The rear blade of a floor scrubber's squeegee seals against the floor and holds back the water until suction takes it. It lies round the beam's rear face, an arc of 518 mm radius that reaches 47° to each side of the middle, under a lip 52 mm above the floor; six M6 screws at 6°, 19° and 36° to each side, 37 mm above the floor, press a 2 mm steel strap on it that ends 22 mm above the floor. The squeegee bears down with about 60 N on gritty wet floors with mild detergent and no oil, the blade should be reusable when one edge is worn, and 1,500 a year go into new machines.

Grit wears this edge, and with no oil about natural rubber suits it. The blade is a flat strip, cut on a steel-rule die from 4 mm sheet and simply laid round the beam. Bending it to the 518 mm arc stretches its outside by only 2 / 520 = 0.4 %, so it needs no moulded curve.

Flat, it is about 871 mm long, which takes it 48° to each side, just past the beam's ends. It is 51.5 mm high and fits under the lip with 0.5 mm to spare. The 22 mm below the strap is free to bend back and wipe with its edge.

The six holes are 7 mm for M6 screws, and symmetrical about the middle. A worn blade can so be turned back to front, which brings a second edge to the floor. The lower edge has no notches, because this blade must hold the water.

CAD program (FreeCAD, mm):

```python
"""Rear blade."""

import math
import FreeCAD as App
import Part
from FreeCAD import Vector

UP = Vector(0, 0, 1)
REAR_SEAT = (12, 518)  # x of the centre, radius
BEAM_Z = (22, 52)
REAR_BLADE_T = 4
REAR_SPAN = 48  # degrees to each side
REAR_SCREWS, BLADE_SCREW_Z = (-36, -19, -6, 6, 19, 36), 37
STRIP_TOP, STRIP_HOLE = BEAM_Z[1] - 0.5, 7


def arc_band(seat, r0, r1, span, z0, z1):
    """A strip between two radii about a seat's centre."""
    centre = Vector(seat[0], 0, z0)
    outer = Part.makeCylinder(r1, z1 - z0, centre, UP, 2 * span)
    inner = Part.makeCylinder(r0, z1 - z0, centre, UP, 2 * span)
    return outer.cut(inner).rotated(centre, UP, -span)


def bores(seat, angles, d, depth):
    """Tools for holes that go out through a blade, from just inside its seat's radius."""
    tools = []
    for a in angles:
        way = Vector(math.cos(math.radians(a)), math.sin(math.radians(a)), 0)
        start = Vector(seat[0], 0, BLADE_SCREW_Z) + way * (seat[1] - 1)
        tools.append(Part.makeCylinder(d / 2, depth + 2, start, way))
    return tools


blade = arc_band(REAR_SEAT, REAR_SEAT[1], REAR_SEAT[1] + REAR_BLADE_T, REAR_SPAN, 0, STRIP_TOP)
result = blade.cut(bores(REAR_SEAT, REAR_SCREWS, STRIP_HOLE, REAR_BLADE_T))
Part.show(result)
```
